A camera gimbal must roll through 540 degrees and then stop, before its cables over-twist. Two lugs are available, each 20 degrees wide: one on the turning yoke at 16.8 to 18.2 mm radius, one on the fixed carrier at 18.7 to 20.5 mm, so they pass each other. The piece wanted lets them stop each other only after that range. There is room for it round the motor's rotor cup, 30 mm in diameter. Axially it has the 3.0 mm between the yoke's pad, whose corners reach 16.4 mm radius, and the motor's case of 34.6 mm diameter. Outside, 22 mm radius is free. The motor pushes with 0.07 N m at most. It should run quietly without grease; 300,000 a year.

Two lugs that met each other directly would stop the roll in less than a turn. A loose ring with one tab adds lost motion: the yoke's lug carries the tab round until it meets the carrier's lug. Each lug can travel 360 degrees less its own 20 and the tab's width. For twice 270 degrees the tab must be 70 degrees wide.

The tab runs from the ring out to 20.6 mm radius, so it meets both lugs and stays inside the free 22 mm.

The ring has a 30.3 mm bore, 0.15 mm clear of the cup all round, and is 33 mm across. At 2.4 mm thick it keeps 0.3 mm of play to pad and case, which hold it in place without a fastener.

At 17.5 mm radius, 0.07 N m is just 4 N, so plastic will do. Acetal slides dry on steel and aluminium, and it moulds in a simple two-part tool.

CAD program (CadQuery, mm):

```python
"""Stop ring."""

import math
import cadquery as cq

LARGE = dict(cup=30)
STOP_TAB = 70


def polar(r, degrees):
    return r * math.cos(math.radians(degrees)), r * math.sin(math.radians(degrees))


def sector(r0, r1, a0, a1):
    """A sketch of part of a ring."""
    middle = (a0 + a1) / 2
    return (
        cq.Workplane("XY")
        .moveTo(*polar(r0, a0))
        .lineTo(*polar(r1, a0))
        .threePointArc(polar(r1, middle), polar(r1, a1))
        .lineTo(*polar(r0, a1))
        .threePointArc(polar(r0, middle), polar(r0, a0))
        .close()
    )


def make_ring(outer, inner, height):
    """A plain ring that stands on z = 0, sized by its diameters."""
    return cq.Workplane("XY").circle(outer / 2).circle(inner / 2).extrude(height)


r = LARGE["cup"] / 2
ring = make_ring(2 * r + 3, 2 * r + 0.3, 2.4)
ring = ring.union(sector(r + 1, 20.6, -STOP_TAB / 2, STOP_TAB / 2).extrude(2.4))

result = ring
```
